This housing holds the controls on the front panel of a steam steriliser and keeps out splashes and 70% ethanol. From the housing's centre, x across and y up, the panel has 4 mm holes at (±42, ±111.5); the circuit board, 92 x 186 x 1.6 mm about (0, 13), has 2.7 mm holes at (±22.5, -21.5), (±22.5, -66.5) and (±41, 86), and carries 8 mm high displays over 40 x 62.5 mm about (-14, 72), 3 mm lamps at x = 31 and y = 101, 93.5, 86, 78.5, 53 and 45.5, and four keys, 21 x 16 mm ovals 22.5 mm from (0, -44) along each axis, whose hidden brims end 5.1 mm in front of it. A film of 96 x 236 x 0.7 mm seals the front, each key takes 3 N, and 2,000 are built a year.

Ten screw posts, eleven openings and a seat for the film belong in one piece, and 2,000 a year can bear a mould for it. I choose flame-retardant ABS round the electronics; its resistance to ethanol is to be tested.

The box is 104 x 244 x 26 mm, open at the back, with 2.5 mm walls and 1° of draft. The film lies in a recess 1 mm deep, so its edge is 0.3 mm below the rim and a cloth can't lift it.

Six short posts hold the board 5.5 mm behind the face. The displays then end level with the recess, and the key brims have 0.4 mm of play, so the housing never holds a switch down. Four of these posts surround the keys and support the board.

Four tall posts take screws from behind the panel in their first 10 mm. Beyond that they are hollowed from the front, since thick plastic would sink the face. The film covers these holes.

The part in CadQuery (millimetres):

```python
"""Control housing."""

import cadquery as cq

DRAFT = 1
HOUSING_W, HOUSING_L, HOUSING_H, HOUSING_WALL, HOUSING_RIM = 104, 244, 26, 2.5, 3
FACE_Z = HOUSING_H - 1
OVERLAY_W, OVERLAY_L = HOUSING_W - 2 * HOUSING_RIM - 2, HOUSING_L - 2 * HOUSING_RIM - 2
DISPLAY_W = 40
DISPLAY_H = 8
DISPLAYS = [(-14, 72 + 21 * k) for k in (1, 0, -1)]
WINDOW = (DISPLAY_W + 1, 63.5)
LAMPS = [(31, 101 - 7.5 * k) for k in range(4)] + [(31, 53 - 7.5 * k) for k in range(2)]
LAMP_HOLE = 3.8
KEY_Y = -44
KEY_PITCH = 22.5
KEY_W = 21
KEY_L = 16
KEY_PLAY = 0.5
KEYS = [(-KEY_PITCH, KEY_Y), (0, KEY_Y + KEY_PITCH), (0, KEY_Y - KEY_PITCH), (KEY_PITCH, KEY_Y)]
BOARD_TOP = FACE_Z - DISPLAY_H
HOUSING_POSTS, POST_THREAD = [(x, y) for x in (-42, 42) for y in (-111.5, 111.5)], 10
BOARD_POSTS = [(x, KEY_Y + y) for x in (-KEY_PITCH, KEY_PITCH) for y in (-KEY_PITCH, KEY_PITCH)] + [(-41, 86), (41, 86)]


def rounded_rect(width, length, radius):
    return cq.Sketch().rect(width, length).vertices().fillet(radius)


def cones(points, z, r_bottom, r_top, height):
    cone = cq.Solid.makeCone(r_bottom, r_top, height)
    return (
        cq.Workplane("XY", origin=(0, 0, z))
        .pushPoints(points)
        .eachpoint(lambda loc: cone.moved(loc), True)
    )


def post_cores():
    """The tall posts are hollowed from the face, under the overlay."""
    return cones(HOUSING_POSTS, POST_THREAD, 2.2, 2.4, FACE_Z - POST_THREAD)


def face_openings():
    return (
        cq.Sketch()
        .push([DISPLAYS[1]])
        .rect(*WINDOW)
        .reset()
        .vertices()
        .fillet(0.5)
        .reset()
        .push(LAMPS)
        .circle(LAMP_HOLE / 2)
        .reset()
        .push(KEYS)
        .ellipse(KEY_W / 2 + KEY_PLAY, KEY_L / 2 + KEY_PLAY)
        .reset()
    )


under = FACE_Z - HOUSING_WALL
part = (
    cq.Workplane("XY")
    .placeSketch(rounded_rect(HOUSING_W, HOUSING_L, 3.5))
    .extrude(HOUSING_H, taper=DRAFT)
    .faces(">Z")
    .edges()
    .fillet(1)
)
cavity = (
    cq.Workplane("XY")
    .placeSketch(rounded_rect(HOUSING_W - 2 * HOUSING_WALL, HOUSING_L - 2 * HOUSING_WALL, 1.5))
    .extrude(under, taper=DRAFT)
)
overlay = (
    cq.Workplane("XY", origin=(0, 0, FACE_Z))
    .placeSketch(rounded_rect(OVERLAY_W + 0.6, OVERLAY_L + 0.6, 1))
    .extrude(HOUSING_H - FACE_Z)
)
openings = (
    cq.Workplane("XY", origin=(0, 0, under))
    .placeSketch(face_openings())
    .extrude(HOUSING_WALL)
)
part = part.cut(cavity).cut(overlay).cut(openings)

for posts, foot, d, pilot in ((HOUSING_POSTS, 0, 7, 2.8), (BOARD_POSTS, BOARD_TOP, 4.8, 1.75)):
    height = under - foot
    part = part.union(cones(posts, foot, d / 2, d / 2 + height / 100, height))
    part = part.cut(cones(posts, foot, pilot / 2, pilot / 2 - height / 100, height))
part = part.cut(post_cores())

result = part
```
